Inside a rack box, mains terminals must be out of reach unless a tool is used, and cooling air must be led over the power supply to two fans. Taking x from the centreline, y from the front and z from the underside, the supply fills x ±75, y 264 to 356, z 4 to 44, and the fans with their ducts fill x ±43 to ±83, y 374 to 434, z 3.5 to 43.5. The floor is at z 1, with M4 studs at x ±93, y 270 and 400; the rear wall's face is at y 434 and its foot covers the floor from y 415. Fan leads with their plugs rise through rubber grommets for 16 mm holes at x ±63, y 412; other leads cross above, below a lid at z 87. The part must be earthed, and 2,000 are needed a year.

A tunnel open at the front does both jobs: it covers the terminals and makes the fans draw across the supply. Its inside is 168 mm wide, 1 mm clear of the fans on each side. The roof's underside is at z 55.5, which leaves 11.5 mm for air above the supply and about 30 mm for leads under the lid.

Steel can be earthed through its own fixing, which a plastic hood can't, and a moulding this large would need a costly tool for 2,000 a year. So it is 1 mm galvanised sheet, laser cut and bent four times.

Feet along both sides sit over the M4 studs with 5 mm holes, and nuts there both bond it and demand a spanner. The feet stop at y 413, before the rear wall's foot, while the tunnel goes on to 0.3 mm from the wall.

The part in CadQuery (millimetres):

```python
"""Supply hood."""

import cadquery as cq

T = 1
MID = T / 2
EARTH_D = 4
DEPTH = 435
REAR_Y = DEPTH - T
FOOT = 20
FAN_X = 63
HOOD_W, HOOD_H, HOOD_Y, HOOD_FOOT, HOOD_STUD_YS = 170, 56, 255, 16, (270, 400)
GROMMET_HOLE = 16
FAN_LEAD_Y = 412
SIDES = (-1, 1)

HOOD_STUDS = [(s * (HOOD_W + HOOD_FOOT) / 2, y) for s in SIDES for y in HOOD_STUD_YS]
GROMMETS = [(s * FAN_X, FAN_LEAD_Y) for s in SIDES]


def holes(points, d, z):
    """Cutters through a level sheet whose underside is at z."""
    return cq.Workplane("XY", origin=(0, 0, z)).pushPoints(points).circle(d / 2).extrude(T)


def in_bend(edge):
    """Whether an edge is on the inside of a bend."""
    return T + MID < edge.Center().z < HOOD_H


outer, inner, foot = HOOD_W / 2, HOOD_W / 2 - T, HOOD_W / 2 + HOOD_FOOT
top, under = HOOD_H + MID, HOOD_H - MID

hood = (
    cq.Workplane("XZ", origin=(0, HOOD_Y, 0))
    .polyline([
        (-foot, T), (-inner, T), (-inner, under), (inner, under), (inner, T), (foot, T),
        (foot, 2 * T), (outer, 2 * T), (outer, top), (-outer, top), (-outer, 2 * T), (-foot, 2 * T),
    ])
    .close()
    .extrude(-(REAR_Y - 0.3 - HOOD_Y))
)
# the bends: inside radius T, outside radius 2 * T
hood = hood.edges("|Y").filter(lambda e: abs(e.Center().x) < foot - T and in_bend(e)).fillet(T)
hood = hood.edges("|Y").filter(lambda e: abs(e.Center().x) < foot - T and not in_bend(e)).fillet(2 * T)

hood = (
    hood
    .cut(cq.Workplane("XY", origin=(0, DEPTH, 0)).box(2 * foot, 2 * FOOT + 4, 8))  # the feet end before the rear panel's flange
    .cut(holes(HOOD_STUDS, EARTH_D + 1, T))
    .cut(holes(GROMMETS, GROMMET_HOLE, under))
)

result = hood
```
